- Two of these, one at each end of a slit clamp ring, let an M8 bolt pull the ring shut round a tank cover.
- Datum: the bolt's axis, 305 mm from the tank's axis, level with the ring's middle.
- The ring's outside is a vee lying on its side: flanks at 30° to the horizontal, nose rounded to 7.5 mm and reaching a radius of 297 mm.
- When closed, the inner faces of the pair meet a sleeve 24 mm long and 15 mm across, over the bolt.
- Two 4 mm gussets butt against the back, 9.5 mm above and below the middle, out to a radius of 300 mm.
- An earthing strap is clamped under the bolt's head and needs bare metal.
- Pull: about 4 kN (estimate), acting some 17 mm outside the ring's own line of tension.
- Weather: rain, -20 to 40 °C.
- Make 2,000 a year.

The bolt's pull has to enter a thin vee-shaped ring without crushing it. The lug is a plate across the ring, with a notch that follows the vee: 30° flanks and a 7.5 mm root. Its two prongs reach back along the flanks, so the weld runs along both of them and not just at the nose.

The notch's root comes to 8.2 mm from the bolt's centre. The sleeve's radius is 7.5 mm, so it still lands on solid metal all round. The 9 mm hole gives the M8 bolt some play as the two lugs swing into line.

The plate is 8 mm thick and 27 mm high, which covers the ends of both gussets. These carry the moment of the offset pull on into the ring.

The shape is the same above and below the middle, so one part fits both ends. Mild steel is laser-cut and the hole drilled. It is coated with the ring, with the strap's face masked. Rain would rust that bare steel under the copper strap, so it gets contact grease before the strap goes on.

CAD program (build123d, mm):

```python
"""Band lug. Its origin is the bolt; x points to the tank."""

from math import radians, sin, sqrt, tan
from build123d import *

CLEARANCE = {3: 3.4, 4: 4.5, 5: 5.5, 6: 6.6, 8: 9}  # ISO 273 medium, by the screw's size
BAND_R = 297
BAND_T = 2.5
BAND_NOSE = 5
BAND_SLOPE = 30
BAND_BOLT_R, BAND_LUG_T, BAND_LUG_OFF = 305, 8, 12
NOSE_R = BAND_R - BAND_T - BAND_NOSE


def outline(points, plane=Plane.XY):
    """A closed outline through (u, v) or (u, v, corner radius)."""
    corners = []
    for before, point, after in zip([points[-1], *points], points, [*points[1:], points[0]]):
        here = Vector(point[:2])
        back, on = (Vector(before[:2]) - here).normalized(), (Vector(after[:2]) - here).normalized()
        radius, half = (point[2] if len(point) > 2 else 0), radians(back.get_angle(on)) / 2
        crown = here + (back + on).normalized() * (radius / sin(half) - radius) if radius else None
        corners.append((here + back * (radius / tan(half)), crown, here + on * (radius / tan(half))))
    with BuildSketch(plane) as sketch:
        with BuildLine():
            for (start, crown, end), following in zip(corners, [*corners[1:], corners[0]]):
                if crown is not None:
                    ThreePointArc(start, crown, end)
                if (following[0] - end).length > 1e-6:
                    Line(end, following[0])
        make_face()
    return sketch.sketch


nose, back = BAND_NOSE + BAND_T, 18
apex = BAND_BOLT_R - sqrt(NOSE_R**2 - BAND_LUG_OFF**2) - nose / sin(radians(BAND_SLOPE)) - 0.05
mouth = (back - apex) * tan(radians(BAND_SLOPE))
with BuildPart() as lug:
    extrude(outline([(back, mouth), (back, 13.5), (6, 13.5, 10), (-9.5, 8, 9), (-9.5, -8, 9), (6, -13.5, 10), (back, -13.5), (back, -mouth), (apex, 0, nose)]), BAND_LUG_T)
    Hole(CLEARANCE[8] / 2)

result = lug.part
```
